Where fibres enter a splice tray they tend to spring up and out before the lid is on. Please design a bar that closes the entry, pushed in from outside by finger and staying put until someone takes it out.

Distances are inward from the outer face of the tray's wall, in mm. The wall is 1.6 thick, with a slit 5 wide and 1.2 high. The entry is open from there to 23.5, where a second wall, also 1.6 thick, has a notch 4.4 wide. The notch is open at the top, and its bottom lies 0.6 below the slit's middle. The lid comes down 2 above the slit's middle. The only load is the push of a few 0.9 mm fibres. Four go in each box: 16,000 a year.

The slit sets the section: a flat bar 4.8 x 1 mm. It reaches 25.1 mm in from its head, so its tip rests in the far notch, which stops it swinging sideways. The notch is open above, so the fibres can lift the tip a little until the lid is on. It tapers to 3.8 mm there to find the 4.4 mm notch easily.

To hold it, one edge of the bar is cut free as a spring arm, 1 mm wide and 8.3 mm long, with a barb 0.6 mm proud just behind the wall. Across the barb the bar measures 5.4 mm, so the 5 mm slit bends the arm by 0.4 mm. That is a strain of 3 x 1 x 0.4 / (2 x 8.3²) = 0.9%, which PA6 takes repeatedly.

A rounded head of 5.6 x 3.2 mm stops against the wall, gives the finger something to push and stays below the lid. The piece is flat, so the mould parts in its middle plane and needs no slides.

CAD program (FreeCAD, mm):

```python
"""Fibre keeper. Snapped through the cassette's wall, it bars the fibres in at an entry; y = 0 is the wall's face."""

import FreeCAD as App
import Part
from FreeCAD import Vector

TRAY_END_W = 82
TRAY_WALL = 1.6
BLOCK = (9, 35)
KEEPER_HEAD = (5.6, 1.5, 3.2)
KEEPER, BARB, BARB_Y = (4.8, 1), 0.6, (1.7, 10)

x, t, (tip, root) = KEEPER[0] / 2, KEEPER[1], BARB_Y
head = Part.makeBox(*KEEPER_HEAD, Vector(-KEEPER_HEAD[0] / 2, -KEEPER_HEAD[1], -KEEPER_HEAD[2] / 2))
head = head.makeFillet(0.6, [e for e in head.Edges if e.BoundBox.YLength > KEEPER_HEAD[1] / 2])

reach = (TRAY_END_W - BLOCK[1]) / 2 + TRAY_WALL
outline = [
    (-x, 0), (x, 0), (x, tip - 0.8), (x - 2 * t, tip - 0.8), (x - 2 * t, root), (x - t, root), (x - t, tip),
    (x + BARB, tip), (x, root / 2), (x, root), (x - 0.5, reach), (0.5 - x, reach), (-x, root),
]
points = [Vector(px, py, -t / 2) for px, py in outline]
blade = Part.Face(Part.makePolygon(points + points[:1])).extrude(Vector(0, 0, t))
# Free end
blade = blade.makeFillet(0.8, [
    e for e in blade.Edges
    if e.BoundBox.ZLength > t / 2 and e.CenterOfMass.y > reach - 0.1
])
# Root of the barb's slot
blade = blade.makeFillet(0.4, [
    e for e in blade.Edges
    if e.BoundBox.ZLength > t / 2
    and abs(e.CenterOfMass.y - root) < 0.1
    and x - 2 * t - 0.1 < e.CenterOfMass.x < x - t + 0.1
])

result = head.fuse(blade).removeSplitter()
Part.show(result)
```
